On a wall-hung photoresist pump this fixed post keeps the filter dock shut and also ends its 7.5° swing. It stands square on a 2 mm steel bulkhead, held from behind by an M3 countersunk screw; measured from the bulkhead's face, the dock's latch tongue, 4 mm thick, is centred at 8.5 mm when shut, can be pushed 0.5 mm nearer, and has to be stopped when its outer face reaches 21.5 mm. The tongue's edge springs to 2.35 mm from the post's axis and is lifted by hand to 5.35 mm and by the swing to 6.1 mm, in an eye of 5 mm radius; port pressure pulls on the shut latch with 23 N, and a 50 N pull at the grip, 105 mm from a pivot that is 85 mm from the touching edges, gives 50 × 105/85 = 62 N at the end stop. Solvent may drip on it, and 1,500 are needed a year.

Latch and end stop are two shoulders on one turned post. 303 cuts freely and stands the solvent.

The shank is 9 mm across, so the lifted tongue passes over it and the released one is caught. A notch with a 4.5 mm neck lets the tongue drop in by itself as the dock closes. The notch leaves 0.05 mm on the side that pressure loads, so the filter hardly backs off its ports, and 0.5 mm on the other, the distance by which the dock can be pushed too far.

At 21.5 mm a head 13.5 mm across begins. Its radius of 6.75 mm still stops the lifted tongue, whose edge is then at 6.1 mm.

The M3 thread is 6 mm deep, and its 2.5 mm drilling runs on into the neck, which is the weakest section. The end stop loads it about 6.4 mm off the axis: 62/11 + 62 × 6.4/8.1 = 55 MPa, well under the steel's yield.

CAD program (CadQuery, mm):

```python
"""Retainer post."""

import cadquery as cq

PITCH = {2: 0.4, 2.5: 0.45, 3: 0.5, 4: 0.7, 5: 0.8, 6: 1, 8: 1, 10: 1, 11.11: 1.27, 12: 1.5, 16: 1.5, 30: 1, 32: 1}  # fine from M8 on; 11.11 is 7/16-20 UNF
DEPTH = {2: 4, 2.5: 7.5, 3: 6, 4: 7.5, 5: 5.5}  # of blind threads
POST_D = 9
POST_NOTCH = 4.5
POST_HEAD = 13.5
POST_SHANK = 21.5
POST_L = 23.5
FRAME_T = 2
LATCH_Y = -10.5
LATCH_T = 4


def turned(*corners):
    """A profile of (radius, z), revolved."""
    return cq.Workplane("XZ").polyline(corners).close().revolve(360, (0, 0, 0), (0, 1, 0))


def tap(d):
    """A blind tapped hole, as a rule drilled three pitches deeper."""
    depth = DEPTH[d]
    drill = d - PITCH[d]
    drilled = depth + 3 * PITCH[d]
    return turned((0, 0), (d / 2, 0), (d / 2, depth), (drill / 2, depth), (drill / 2, drilled), (0, drilled + 0.3 * drill))


r, neck, head = POST_D / 2, POST_NOTCH / 2, POST_HEAD / 2
middle = -LATCH_Y - FRAME_T
z0, z1 = middle - LATCH_T / 2 - 0.5, middle + LATCH_T / 2 + 0.05
post = turned(
    (0, 0), (r, 0), (r, z0), (neck, z0), (neck, z1), (r, z1), (r, POST_SHANK),
    (head, POST_SHANK), (head, POST_L - 0.3), (head - 0.3, POST_L), (0, POST_L),
).cut(tap(3))

result = post
```
